- Cuts a soil sample for a small rover and holds it up to a camera.
- Datum: in the plane of the arm's flat mounting pad, 5 mm below the pad's lower end. The swing axis lies 70.9 mm above it and 17.4 mm behind the pad's face.
- Pad: M3 threads 12 and 24 mm up.
- In loose soil the surface lies 75 mm from the axis. The cut must go 15 mm deep, while the end at the pad stays above the surface.
- The swing ends with the pad's face level within 2°, facing up. The bucket must then hold at least 25 cm³.
- Flat side plates, 1 mm thick, are joined to both ends afterwards and follow its profile.
- Total width under 65 mm.
- Up to 8.3 N at the cutting edge; stones, abrasive dust that must not leak out.
- Two a year.

A 15 mm cut from a surface 75 mm away puts the edge 90 mm from the axis. A blade 38 mm long, square to the pad, reaches exactly that: √(55.4² + 70.9²) = 90. Its heel is at 73 mm, so it stays 2 mm above the soil.

Blade, back and roof are one strip of 1 mm titanium, cut by laser and bent twice with a 2 mm inside radius. Grade 2 bends cold, welds tightly to the side plates and doesn't rust. But at this thickness it is only sure to bend without cracks round twice its thickness, 2 mm, so a radius of 1.5 mm would be 0.5 mm too tight. Outside, the bends measure 3 mm, and the side plates' designer is asked to give their matching corners the same radius.

With the back at the bottom, the 28 mm roof sets the fill level. Inside, 27 × 32 × 38 mm is 33 cm³, a little less for the 2° of tilt. The 38 mm width keeps well inside the limit.

The lip is ground last, on the inner side, to 25° with a 0.2 mm land, so it cuts without a fragile feather edge. Two 3.4 mm holes in the back take the arm's screws.

The part in build123d (millimetres):

```python
"""Bucket. Blade, back and roof in one strip. Origin: the heel, the outer corner of blade and back; y toward the lip, z into the bucket."""

import math
from build123d import *

BUCKET_HALF, BUCKET_L, BUCKET_H, BUCKET_ROOF, BUCKET_T, BUCKET_BEND, BUCKET_SCREWS = 19, 38, 34, 28, 1, 2, (12, 24)
LIP_LAND = 0.2
LIP_ANGLE = 25
CLEAR = {2: 2.4, 2.5: 2.9, 3: 3.4, 4: 4.5, 6: 6.6}  # ISO 273 clearance holes
Y = Vector(0, 1, 0)
Z = Vector(0, 0, 1)
DOWN = (Align.CENTER, Align.CENTER, Align.MAX)


def facing(at, out, along=None):
    """A place whose z points out of the work, as a screw's does."""
    return Plane(at, x_dir=along, z_dir=out).location


def holes(places, d, depth):
    """Holes that go in from each place, against its z."""
    with Locations(*places):
        Cylinder(d / 2, depth, align=DOWN, mode=Mode.SUBTRACT)


def outline(corners):
    """A sketch from corners (x, y) or (x, y, radius)."""
    with BuildSketch(mode=Mode.PRIVATE) as sketch:
        points = [c[:2] for c in corners]
        turning = sum(a[0] * b[1] - a[1] * b[0] for a, b in zip(points, points[1:] + points[:1]))
        Polygon(*(points if turning > 0 else points[::-1]), align=None)
        for x, y, radius in (c for c in corners if len(c) == 3):
            fillet(sketch.vertices().sort_by_distance((x, y, 0))[0], radius)
    return sketch.sketch


def bent_strip(path, t, r):
    """The section of a sheet along its middle line, with the inside radius r at each bend."""
    points = [Vector(*p) for p in path]
    ways = [(b - a).normalized() for a, b in zip(points, points[1:])]
    sides = []
    for side in (1, -1):
        sides.append([])
        for point, a, b in zip(points, [ways[0], *ways], [*ways, ways[-1]]):
            corner = point + Z.cross(a + b) * (side * t / 2 / (1 + a.dot(b)))
            turn = side * a.cross(b).Z
            sides[-1].append((corner.X, corner.Y) if abs(turn) < 1e-9 else (corner.X, corner.Y, r if turn > 0 else r + t))
    return outline(sides[0] + sides[1][::-1])


t = BUCKET_T
with BuildPart() as bucket:
    with BuildSketch(Plane.YZ):
        add(bent_strip([(BUCKET_L, t / 2), (t / 2, t / 2), (t / 2, BUCKET_H - t / 2), (BUCKET_ROOF, BUCKET_H - t / 2)], t, BUCKET_BEND))
    extrude(amount=BUCKET_HALF, both=True)
    holes([facing((0, t, z), Y) for z in BUCKET_SCREWS], CLEAR[3], t)
    with BuildSketch(Plane.YZ):
        add(outline([(BUCKET_L, LIP_LAND), (BUCKET_L, t), (BUCKET_L - (t - LIP_LAND) / math.tan(math.radians(LIP_ANGLE)), t)]))  # the ground lip
    extrude(amount=BUCKET_HALF, both=True, mode=Mode.SUBTRACT)

result = bucket.part
```
